Back half of a robot clock's head: visible, white, indoors, 30,000 a year. Datum: middle of the ear line; x right, y rearward, z up.

- It meets the face shell at y 0. Face posts for 2.6 mm screws end there at (x,z) ±46,42 and ±48.5,−7.6.
- Frame bosses, Ø5.2, end at y 44: x ±13, z 31 and −2.5.
- The jaw's Ø9 journals turn in the seam on the ear line; their flanges bear at x ±53. Its arms swing outside, with inner faces at x ±58.7.
- Trim tabs, 8×1.6 mm, sit in the seam at z 52.
- A domed crown, radius 51 about the line y 0, z 22, must be held down at its rear corners.
- The neck, about Ø49.5 with its axis at y −2, passes below. When the head tips back, this shell must meet it at 20 to 23°, before the drives reach their ends. A slap then gives about 64 N there.

The seam runs through the ear line, so the two shells close round the jaw's journals like a split bearing. The bores are 9.2 mm, and pads at x ±53 take the side thrust.

The shell is ABS with 2 mm walls, moulded in a polished cavity that opens to the rear. Its sides lean away from the seam for draft. At the lip it is 57 mm to each side, which leaves 1.7 mm inside the jaw's arms.

Under the skull hangs a collar, 2.5 mm thick, down to z −26.5. Its rear edge is the stop that lands on the neck. It makes a closed curve with the face's half, but the neck pushes the two apart and the lap between them can't pull, so this half alone carries the 64 N, round its bend and up into the skull.

Two horns reach over the crown's rear corners and hold it down. Eight screws enter from behind in deep wells. Sockets 1.3 mm deep catch the frame bosses, and a lip 0.92 mm thick and 1.5 long laps into the face and keeps the seam flush.

The part in CadQuery (millimetres):

```python
"""Rear shell."""

from math import radians, tan
import cadquery as cq

SIDES = (-1, 1)
WALL = 2
DRAFT = 1
FINE_DRAFT = 0.6
GAP = 0.15
PLAY = 0.2
BOSS = 5.2
CLEAR = 2.8
SINK = 5.4
CUP = 8
SEAT = 2.4
LIP_Z, TEMPLE_Z = -11, 56
SKULL_LIP, SKULL_TEMPLE, SKULL_FULL = (57, 65, 61), (53, 45.5, 45.5), 0.92  # half width, front, rear
DOME_Z, DOME, HORN, HORN_BLEND = 22, (68, 51), (73, 54), 4  # half length and radius of crown and horns
BROW_NOTCH = [(28.5, 43), (31, 45.5), (38, 80)]
SIDE_NOTCH, SIDE_NOTCH_Z = [(33, 24.5), (49, 11), (60, 10)], 56.5
COLLAR, COLLAR_Z, COLLAR_T = (39.2, 41.7, 37.7), -26.5, 2.5  # the collar is the stop of nod and tilt
TEMPLE_TRIM_Z = 52
TEMPLE_TAB = (8, 1.6)
HUB_D = 9
JAW_PAD_X = 53
FRAME_X = 12
FRAME_REAR = [(44, 31), (44, -2.5)]
SPIGOT = 1.3
UPPER_POST, LOWER_POST, LOWER_SEAT = (46, 42), (48.5, -7.6), 7.5
LAP_Z, LAP_T, LAP_L = (7, 50), 0.92, 1.5  # the rear shell's lip in the face shell's rebate


def slope(angle):
    return tan(radians(angle))


def post(at, d, length, draft=0):
    """A round post or hole from `at` to the rear, narrowing by its draft."""
    at, way = cq.Vector(*at), cq.Vector(0, 1, 0)
    if draft:
        solid = cq.Solid.makeCone(d / 2, d / 2 - length * slope(draft), length, at, way)
    else:
        solid = cq.Solid.makeCylinder(d / 2, length, at, way)
    return cq.Workplane(obj=solid)


def mirrored(half):
    """A whole outline from its right half."""
    return half + [(-x, y) for x, y in half[::-1]]


def lead_in(at, d):
    """The chamfer at the mouth of a bore."""
    return post(at, d + 0.6, 0.4, 45)


def oval(sizes, z, fullness):
    """Half width, front and rear depth at height z. Both halves lean away from the seam, for their draft."""
    a, front, rear = sizes
    pull = 4 * fullness / (3 * (1 + fullness))
    edges = []
    for s, b in ((1, rear), (-1, rear), (-1, -front), (1, -front)):
        side, end = cq.Vector(s * a, 0, z), cq.Vector(0, b, z)
        corner = cq.Vector(s * (a - abs(b) * slope(1.5)), b, z)
        points = [side, side + (corner - side) * pull, end + (corner - end) * pull, end]
        edges.append(cq.Edge.makeBezier(points if s * b > 0 else points[::-1]))
    return cq.Wire.assembleEdges(edges)


def skull_sizes(z, inset=0):
    f = (z - LIP_Z) / (TEMPLE_Z - LIP_Z)
    return [low + f * (high - low) - inset * lean for low, high, lean in zip(SKULL_LIP, SKULL_TEMPLE, (1, 1.04, 1.03))]


def skull(inset):
    """The tapering wall of the head, run on past its lip and crown."""
    wires = [oval(skull_sizes(z, inset), z, SKULL_FULL) for z in (LIP_Z - 3, 78)]
    return cq.Workplane(obj=cq.Solid.makeLoft(wires, True))


def collar(inset):
    wire = oval([size - inset for size in COLLAR], COLLAR_Z - 2, 0.73)
    return cq.Workplane(obj=cq.Solid.extrudeLinear(wire, [], cq.Vector(0, 0, LIP_Z + 6 - COLLAR_Z)))


def spheroid(sizes, inset=0):
    a, r = (size - inset for size in sizes)
    return (
        cq.Workplane("XY", origin=(0, 0, DOME_Z))
        .moveTo(a, 0)
        .ellipseArc(a, r, 0, 180)
        .close()
        .revolve(360, (0, 0, 0), (1, 0, 0))
    )


def below(z):
    """All under a level that rises from the seam to front and rear, for draft."""
    outline = [(0, z), *mirrored([(90, z + 90 * slope(FINE_DRAFT)), (90, z - 40)])]
    # the right half runs down, the left half back up
    return cq.Workplane("YZ", origin=(-90, 0, 0)).polyline(outline).close().extrude(180)


def above(z):
    return cq.Workplane("XY", origin=(0, 0, z)).rect(180, 180).extrude(100 - z)


def front_half():
    return cq.Workplane("XY", origin=(0, -45, -60)).rect(180, 90).extrude(160)


def head_room(inset):
    """The inside of the shells, and of the collar below them."""
    room = skull(inset).cut(below(LIP_Z + inset)).cut(above(30).cut(spheroid(DOME, inset - WALL - GAP)))
    return room.union(collar(inset + COLLAR_T - WALL))


def brow_notch():
    return cq.Workplane("XZ", origin=(0, 50, 0)).polyline(mirrored(BROW_NOTCH)).close().extrude(50, taper=DRAFT)


def side_notches():
    """Between the horns of each side; the sill falls away from the horns, for draft."""
    outline = SIDE_NOTCH + [(x, -y) for x, y in SIDE_NOTCH[::-1]]
    sill = (
        cq.Workplane("YZ", origin=(-70, 0, 0))
        .polyline([(-30, SIDE_NOTCH_Z + 0.5), (0, SIDE_NOTCH_Z), (30, SIDE_NOTCH_Z + 0.5), (30, 80), (-30, 80)])
        .close()
        .extrude(140)
    )
    return (
        cq.Workplane("XY", origin=(0, 0, SIDE_NOTCH_Z - 1))
        .polyline(outline)
        .close()
        .extrude(80 - SIDE_NOTCH_Z)
        .intersect(sill)
        .mirror("YZ", union=True)
    )


def seam_holes():
    """Bores for the jaw's journals, and slots for the temple trims."""
    slot = cq.Workplane("XY", origin=(52, 0, TEMPLE_TRIM_Z)).box(8, TEMPLE_TAB[0] + 0.1, TEMPLE_TAB[1] + 0.1)
    bore = cq.Workplane("YZ", origin=(52, 0, 0)).circle((HUB_D + PLAY) / 2).extrude(8)
    return slot.union(bore).mirror("YZ", union=True)


def seam_lap():
    """The lips along the seam of skull and collar."""
    strips = [[(skull_sizes(z, WALL)[0], z) for z in LAP_Z], [(COLLAR[0] - COLLAR_T, z) for z in (COLLAR_Z + 2, LIP_Z)]]
    lips = cq.Workplane("XZ")
    for strip in strips:
        outline = [(x + 0.02, z) for x, z in strip] + [(x + 0.02 + LAP_T, z) for x, z in strip[::-1]]
        lips = lips.polyline(outline).close()
    return lips.extrude(LAP_L).mirror("YZ", union=True)


def half_shell():
    """What the face shell and the rear shell have in common."""
    shell = skull(0).cut(below(LIP_Z)).cut(above(40).cut(spheroid(HORN))).cut(front_half())
    shell = shell.edges().filter(lambda e: e.BoundingBox().zmin > 40 and abs(e.Center().y) > 1).fillet(HORN_BLEND)
    shell = shell.union(collar(0).cut(below(COLLAR_Z)).cut(above(LIP_Z + 1.2)))
    shell = shell.cut(head_room(WALL))
    # thrust pads for the jaw
    pads = (
        cq.Workplane("XZ", origin=((JAW_PAD_X + 60) / 2, 25, 0))
        .rect(60 - JAW_PAD_X, 12)
        .extrude(25, taper=FINE_DRAFT)
        .intersect(skull(1))
        .mirror("YZ", union=True)
    )
    return shell.union(pads).cut(front_half()).cut(brow_notch()).cut(side_notches()).cut(seam_holes())


def inward(x, z, y, d):
    """A post from the wall of a shell to y, where it is d across."""
    return post((x, y, z), d, 65 - abs(y), -FINE_DRAFT).intersect(skull(1))


REAR_SEATS = [(UPPER_POST, 0, SEAT), *(((FRAME_X + WALL / 2, z), y, SEAT) for y, z in FRAME_REAR), (LOWER_POST, 0, LOWER_SEAT)]
REAR_SCREWS = [(s * x, y, z, seat) for s in SIDES for (x, z), y, seat in REAR_SEATS]


def rear_wells():
    wells = [post((x, y + seat, z), SINK - 0.2, 62 - y, -FINE_DRAFT) for x, y, z, seat in REAR_SCREWS]
    x, top = LOWER_POST
    bottom = LIP_Z - 2
    return wells + [
        cq.Workplane("ZX", origin=(s * x, LOWER_SEAT, (bottom + top) / 2))
        .rect(top - bottom, 4)
        .extrude(62 - LOWER_SEAT, taper=-FINE_DRAFT)
        for s in SIDES
    ]


def make_rear_shell():
    rear = half_shell().union(seam_lap())
    # sunk seats for eight screws: four into the frames and two into the face, each with a socket for its boss, and two under the jaw's journals
    for x, y, z, seat in REAR_SCREWS:
        if seat > SEAT:
            rear = rear.union(inward(x, z, seat - SEAT, CUP - 0.2).cut(below(LIP_Z + 0.5)))
            rear = rear.union(post((x, 0, z), BOSS - 0.4, seat, -FINE_DRAFT))
        else:
            mouth, d = (x, y - SPIGOT, z), BOSS + 0.1 if y else BOSS - 0.3
            rear = rear.union(inward(x, z, y - SPIGOT, CUP))
            rear = rear.cut(post(mouth, d, SPIGOT)).cut(lead_in(mouth, d))
    for well in rear_wells():
        rear = rear.cut(well)
    for x, y, z, seat in REAR_SCREWS:
        rear = rear.cut(post((x, y, z), CLEAR, seat))
    return rear


result = make_rear_shell()
```
